We need 50,000 covers a year for a micro servo. The cover closes the gear train, holds the upper ends of two axes and mounts the servo. Datum: centre of its seam, x toward the output, z up.
- Mount: panel at z 0, cut-out 23.4 x 12.6 mm, two screws of up to 2.5 mm at x ±14.
- Middle case below, with lips 0.4 mm high: 10.38 mm at x 5.5, 8.3 mm at x -6.1.
- Ball bearing 5 x 8 x 2 mm at x 5.5, z 7.5 to 9.5, 130 N sideways, 0.1 mm end play. A 4.8 mm spline passes out above.
- Gear pin, 1.2 mm, x -0.5, ending at z 9.5, 100 N sideways.
- Gears: at x 5.5, 10 mm across to z 1.4 and 9.3 mm to z 5.9; at x -0.5, 9.6 mm to z 3.2 and 3.9 mm to z 6.0; at x -6.1, 2.4 mm to z 1.0.
- A lug on the output, 2 mm wide, 4.9 mm radius, z 5.9 to 7.4, must stop 95° either side of +x.
- Four M1.4 screws at x ±10.2, y ±4.7 reach z 2.2 (motor end) and 3.6.

Two loaded axes end in this part, so it is metal: die-cast A380, with chambers, seats and threads milled from the seam side in one set-up.

An 11.3 mm tower rises round the output. Its 8 mm bearing seat ends in a shoulder at z 9.6, which gives the 0.1 mm of end play, with a shallow relief that keeps the inner ring free. Beside it a 5 mm lobe carries the gear pin in a 1.22 mm hole running from z 6.1 to 9.8, so the pin has about 3.2 mm of support.

The stop needs no extra piece. A groove 2 mm wide on a 4 mm radius is milled into the tower's wall, and its ends catch the lug at 95°.

The chamber round the output is 10.4 mm across and fits the larger lip closely. It leaves about 0.8 mm of side wall. The ears are 2.4 mm thick, with 3.1 mm holes. Threads run 4.1 mm deep, more than either pair of screws uses.

The part in build123d (millimetres):

```python
"""Top cover."""

from collections import namedtuple
from math import radians, tan
from build123d import *

LENGTH, WIDTH = 23.0, 12.2
LOWER_SEAM, COVER_SEAM, EAR_TOP, SHOULDER = 9.5, 18.6, 21.0, 24.0
TOWER_TOP = 28.7
LOBE_TOP = 28.9
PIP_TOP = 29.7
DRAFT, MIDDLE_DRAFT, CORE_DRAFT = 1.0, 0.5, 3.0
COVER_CORNER_R = 0.4
EDGE_R = 0.2
SMALL_R = 0.15
EAR_SPAN, EAR_WIDTH, EAR_CORNER_R = 32.0, 11.4, 0.3
EAR_PITCH, EAR_HOLE_D, EAR_SLOT = 28.0, 3.1, 1.7  # the two-hole mount of 9 g servos
TOWER_D, TOWER_FILLET, TOWER_HOLE_D = 11.3, 0.4, 5.5
LOBE_D, LOBE_FLAT, PIP_D = 5.0, 1.6, 2.3
Stage = namedtuple("Stage", "module pinion wheel z width backlash")
STAGES = {
    1: Stage(0.2, 9, 47, 18.1, 0.8, 0.05),
    2: Stage(0.2, 11, 49, 19.15, 0.8, 0.04),
    3: Stage(0.25, 11, 37, 20.25, 1.5, 0.02),
    4: Stage(0.3, 10, 30, 22.0, 2.5, 0.02),
}
CENTRES = {n: s.module * (s.pinion + s.wheel) / 2 for n, s in STAGES.items()}
OUTPUT_X = 5.5
PIN_X = OUTPUT_X - CENTRES[4]
MOTOR_X = PIN_X - CENTRES[1]
PIN_D = 1.2
PIN_PLAY = 0.02
SMALL_LEAD_IN, LEAD_IN = 0.1, 0.3
STOP_ANGLE = 95
LUG_R = 4.0
LUG_WIDTH = 2.0
GROOVE_TOP = 26.2
BEARING_D = 8.0
BEARING_WIDTH = 2.0
BEARING_Z = 26.1
END_PLAY = 0.1  # of the output, between the bush below and the cover's shoulder above
BEARING_SEAT_TOP = BEARING_Z + BEARING_WIDTH + END_PLAY
WALL = 1.0
CHAMBER_D = {OUTPUT_X: 10.4, PIN_X: 10.2, MOTOR_X: 8.4}  # in the cover, round each axis
CHAMBER_TOP = {OUTPUT_X: 20.6, PIN_X: 23.1, MOTOR_X: 23.1}
TOWER_BORE_D, LOBE_BORE_D, CEILING = 10.0, 4.1, 24.7
BEARING_RELIEF_D, BEARING_RELIEF, PIN_HOLE_TOP = 6.6, 0.1, 28.4
SCREW_X = 10.2
SCREW_Y = 4.7
SCREW_D = 1.4
SCREW_PITCH = 0.3
TAP_DEPTH = 4.1
TAP_DRILL_DEPTH = 4.6
CORNERS = [(end, side) for end in (-1, 1) for side in (-1, 1)]
SCREWS = [(end * SCREW_X, side * SCREW_Y) for end, side in CORNERS]
ON_BASE = (Align.CENTER, Align.CENTER, Align.MIN)


def lean(height, angle):
    return height * tan(radians(angle))


def drafted(sketch, height, angle):
    """A sketch extruded up (or down, by a negative height), narrowing on its way by the draft angle."""
    start = Plane(origin=(0, 0, sketch.faces()[0].center().Z), z_dir=(0, 0, height))
    with BuildPart() as body:
        extrude(sketch, amount=abs(height), dir=start.z_dir)
        draft(body.faces().filter_by(Axis.Z, reverse=True), start, angle)
    return body.part


def drilled(d, depth, lead_in=0.0):
    """A blind hole with its lead-in and drill point, from the origin along +Z."""
    mouth = [(d / 2 + lead_in, 0), (d / 2, lead_in)] if lead_in else [(d / 2, 0)]
    with BuildPart() as hole:
        with BuildSketch(Plane.XZ):
            Polygon((0, 0), *mouth, (d / 2, depth), (0, depth + lean(d / 2, 20)), align=None)
        revolve(axis=Axis.Z)
    return hole.part


COVER_LENGTH = LENGTH - 2 * lean(COVER_SEAM - LOWER_SEAM, MIDDLE_DRAFT)
COVER_WIDTH = WIDTH - 2 * lean(COVER_SEAM - LOWER_SEAM, MIDDLE_DRAFT)


def turret(d, top, foot_fillet, edge_r):
    """A drafted round on the cover's shoulder, with a fillet at its foot and a root sunk in the roof."""
    foot, top = SHOULDER - COVER_SEAM, top - COVER_SEAM
    foot_r = d / 2 + lean(top - foot, DRAFT)
    root_r = foot_r + foot_fillet
    with BuildPart() as body:
        with BuildSketch(Plane.XZ) as half:
            Polygon((0, foot - WALL), (root_r + lean(WALL, CORE_DRAFT), foot - WALL), (root_r, foot), (foot_r, foot), (d / 2, top), (0, top), align=None)
            fillet(half.vertices().sort_by_distance((foot_r, foot))[0], foot_fillet)
            fillet(half.vertices().sort_by_distance((d / 2, top))[0], edge_r)
        revolve(axis=Axis.Z)
    return body.part


def cover_skin(stock=0.0):
    """The cover's outside, with machining stock under the seam."""
    seam, more = Plane.XY.offset(-stock), 2 * lean(stock, DRAFT)
    with BuildSketch(seam) as footprint:
        RectangleRounded(COVER_LENGTH + more, COVER_WIDTH + more, COVER_CORNER_R)

    with BuildSketch(seam) as plan:
        Rectangle(EAR_SPAN + more, EAR_WIDTH + more)
        with GridLocations(EAR_PITCH, 0, 2, 1):
            Circle((EAR_HOLE_D - more) / 2, mode=Mode.SUBTRACT)
        with GridLocations(EAR_SPAN, 0, 2, 1):
            Rectangle(EAR_SPAN - EAR_PITCH, EAR_SLOT - more, mode=Mode.SUBTRACT)
        fillet([v for v in plan.vertices() if abs(v.X) > EAR_PITCH / 2], EAR_CORNER_R)
    with BuildPart() as ears:
        add(drafted(plan.sketch, EAR_TOP - COVER_SEAM + stock, DRAFT))
        fillet(ears.edges().group_by(Axis.Z)[-1], SMALL_R)

    # The tower's fillet runs out at the cover's sides
    with BuildPart() as tower:
        with Locations((OUTPUT_X, 0)):
            add(turret(TOWER_D, TOWER_TOP, TOWER_FILLET, EDGE_R))
        add(drafted(footprint.sketch, PIP_TOP - COVER_SEAM, DRAFT), mode=Mode.INTERSECT)

    # The lobe stands a little above the tower, ends in a flat toward the output, and carries the pip
    with BuildPart() as lobe:
        add(turret(LOBE_D, LOBE_TOP, SMALL_R, SMALL_R))
        split(bisect_by=Plane((LOBE_FLAT, 0, LOBE_TOP - COVER_SEAM), z_dir=(1, 0, lean(1, DRAFT))), keep=Keep.BOTTOM)
        with Locations((0, 0, LOBE_TOP - COVER_SEAM)):
            Cone(PIP_D / 2 + lean(PIP_TOP - LOBE_TOP, CORE_DRAFT), PIP_D / 2, PIP_TOP - LOBE_TOP, align=ON_BASE)
        fillet(lobe.edges(Select.LAST).filter_by(GeomType.CIRCLE), SMALL_R)

    with BuildPart() as skin:
        add(drafted(footprint.sketch, SHOULDER - COVER_SEAM + stock, DRAFT))
        fillet(skin.edges().group_by(Axis.Z)[-1], EDGE_R)
        add([ears.part, tower.part])
        with Locations((PIN_X, 0)):
            add(lobe.part)
    return skin.part


with BuildPart() as cover:
    add(cover_skin())
    # Gear chambers, and the insides of tower and lobe
    bores = [(x, d, CHAMBER_TOP[x]) for x, d in CHAMBER_D.items()] + [(OUTPUT_X, TOWER_BORE_D, CEILING), (PIN_X, LOBE_BORE_D, CEILING)]
    # Bearing seat, its relief for the inner ring, and the hole for the spline
    bores += [(OUTPUT_X, BEARING_D, BEARING_SEAT_TOP), (OUTPUT_X, BEARING_RELIEF_D, BEARING_SEAT_TOP + BEARING_RELIEF), (OUTPUT_X, TOWER_HOLE_D, PIP_TOP)]
    for x, d, top in bores:
        with Locations((x, 0)):
            Cylinder(d / 2, top - COVER_SEAM, align=ON_BASE, mode=Mode.SUBTRACT)
    with Locations((OUTPUT_X, 0, CEILING - COVER_SEAM)):
        Cone(BEARING_D / 2 + LEAD_IN, BEARING_D / 2, LEAD_IN, align=ON_BASE, mode=Mode.SUBTRACT)
    # The ends of this groove stop the output gear's lug
    with BuildSketch():
        with BuildLine():
            lug_path = CenterArc((OUTPUT_X, 0), LUG_R, -STOP_ANGLE, 2 * STOP_ANGLE)
        SlotArc(lug_path, LUG_WIDTH)
    extrude(amount=GROOVE_TOP - COVER_SEAM, mode=Mode.SUBTRACT)
    # Seat of the gear pin, under the pip
    with Locations((PIN_X, 0, CEILING - COVER_SEAM)):
        add(drilled(PIN_D + PIN_PLAY, PIN_HOLE_TOP - CEILING, SMALL_LEAD_IN), mode=Mode.SUBTRACT)
    # Four M1.4 threads
    with Locations(*SCREWS):
        Cylinder(SCREW_D / 2, TAP_DEPTH, align=ON_BASE, mode=Mode.SUBTRACT)
        add(drilled(SCREW_D - SCREW_PITCH, TAP_DRILL_DEPTH), mode=Mode.SUBTRACT)

result = cover.part
```
